- Job: carry a right-angle gearbox on the thin side wall of a mobile robot's hull.
- Datum: the gearbox's output axis and the wall's outer face.
- Wall: 4 mm weldable steel, with a 60 mm opening on the axis and four 9 mm holes, 94 mm apart upward and 104 mm along.
- Gearbox: flange 110 × 120 mm and 8 mm thick, pilot 69.7 mm in diameter and 7 mm long. Four M8 × 16 screws on the same 94 × 104 pattern enter from outside.
- Chains run close behind the wall, so no screw may reach through it.
- Load: a chain pulls 3.7 kN along the wall, 45 mm inside its outer face. Peak output torque is 133 N m.
- Room: a bracket on the wall begins 65 mm ahead of the axis.
- 300 a year. The hull is painted as a whole.

A 4 mm wall offers an M8 screw about three threads, so the gearbox needs a thicker seat. I weld on a plate of S235, laser-cut flat and tapped beforehand.

It is 8 mm thick. That gives one diameter of thread, and the 16 mm screws end flush with its back after passing the 8 mm flange. The pull acts 53 mm from the gearbox's seat: 3.7 kN × 53 mm = 196 N m, or about 1 kN a screw over the 104 mm spacing, which is little for an M8.

The 70 mm bore centres the pilot, and the plate is 1 mm thicker than the pilot is long, so the flange seats first. The outline is 114 × 124 mm, which backs the flange at its four corners, where the screws are, and stays 3 mm clear of the bracket. Round bites in the four sides leave 9 and 12 mm of plate beside the bore. A fillet weld 3 mm thick has legs of about 4 mm and would run into the bracket, so the straight edge facing it stays unwelded; the welds lie in the four bites and along the other three sides.

The model, in OpenSCAD:

```openscad
// Gearbox pad. It lies on the wall's outer face at z = 0; the output axis is z, and x points up.

$fn = 180;

PAD_T = 8;
GEARBOX_PILOT = 70;
GEARBOX_HOLES = [94, 104];

eps = 0.01;


module rounded_rectangle(size, r) {
    offset(r = r) offset(delta = -r) square(size, center = true);
}

// Four spots of a bolt pattern.
module bolt_pattern(size) {
    for (u = [-1, 1], v = [-1, 1])
        translate([u * size[0] / 2, v * size[1] / 2]) children();
}


difference() {
    linear_extrude(PAD_T)
        rounded_rectangle([for (h = GEARBOX_HOLES) h + 20], 10);

    translate([0, 0, -eps]) linear_extrude(PAD_T + 2 * eps) {
        for (side = [-1, 1]) {
            translate([side * (GEARBOX_PILOT / 2 + 44), 0]) circle(d = 70);
            translate([0, side * (GEARBOX_PILOT / 2 + 47)]) circle(d = 70);
        }
        circle(d = GEARBOX_PILOT);  // for the gearbox's pilot
        bolt_pattern(GEARBOX_HOLES) circle(d = 8);
    }
}
```
